Each powered door of a delivery robot reports "shut" and "open" through two small roller-lever switches below its shaft. A cam on the shaft's end works both.

- Shaft end: 6.5 mm diameter, 1.7 mm long, with a flat 2.5 mm from the axis. An M3 screw with a 9 mm washer closes it.
- Rollers: 4.8 mm across and 3 mm wide. When fully pressed, a roller's centre is 27.4 mm from the shaft's axis; released, it moves about 2.5 mm inward. The switch trips about 0.4 mm short of fully pressed.
- With the door shut, the pressed roller is 90° round from the flat, clockwise seen from below, on both doors. The other roller is 90° on from that one, the way the door opens.
- The two doors turn opposite ways and use the same cam.
- A switch must trip about 5° before the end of travel and stay pressed at the end.
- 2,000 a year.

Since one cam serves doors that turn opposite ways, each lobe has to be symmetrical. The outline is flat, so I cut it by laser from 2 mm mild steel, tumble it smooth for the roller, and zinc plate it.

The tip lies at 25 mm radius: 27.4 less the roller's 2.4. A dwell of 4 degrees, less its rounded corners, keeps the switch pressed if the door stops slightly early or late. From there straight flanks fall away, leaning 35 degrees, so the roller climbs gradually and the switch trips some 5 degrees before the end. The corners are rounded by 1 mm. Between the lobes the cam is 14 mm wide and clears the released rollers.

A D-shaped hole, 0.05 mm larger all round than the shaft's end, sets the angle, but not which face is up: turned over, a cam with one lobe also goes on, with its lobe 180 degrees out, and presses neither switch. So this one has a second, equal lobe opposite the first. The cam is the same either way up, and nobody has to time it by eye. The spare lobe swings through the quarter turn opposite the two rollers, so it never touches them, and it clears the robot's shell by over 8 mm. At 2 mm the cam stands 0.3 mm proud of the 1.7 mm seat, and the washer clamps it firmly.

CAD program (OpenSCAD, mm):

```openscad
// Switch cam. Presses one switch's roller when the door is shut, and another's when it is open. Its straight flanks trip them 5 degrees before the end. Two equal lobes make it the same either way up.

$fn = 96;

CAM_SEAT_D = 6.5;
CAM_SEAT_FLAT = 2.5;
THIN = 2;
CAM_R = 25;
CAM_W = 14;
CAM_DWELL = 4;
CAM_FLANK = 35;

function arc(r, start, size, steps = 8) =
    [for (i = [0 : steps]) let (a = start + size * i / steps) r * [cos(a), sin(a)]];

module outline() {
    dwell = arc(CAM_R, -CAM_DWELL / 2, CAM_DWELL);
    spare = arc(CAM_R, 180 - CAM_DWELL / 2, CAM_DWELL);
    shoulder = CAM_R - (CAM_W / 2 - CAM_R * sin(CAM_DWELL / 2)) * tan(CAM_FLANK);
    offset(r = 1) offset(delta = -1)
        polygon(concat(
            dwell,
            [[shoulder, CAM_W / 2], [-shoulder, CAM_W / 2]],
            spare,
            [[-shoulder, -CAM_W / 2], [shoulder, -CAM_W / 2]]
        ));
}

module seat() {
    intersection() {
        circle(CAM_SEAT_D / 2 + 0.05);
        translate([-CAM_SEAT_D, -CAM_SEAT_FLAT - 0.05])
            square(2 * CAM_SEAT_D);
    }
}

module cam() {
    translate([0, 0, -THIN])
        linear_extrude(THIN)
            difference() {
                outline();
                seat();
            }
}

cam();
```
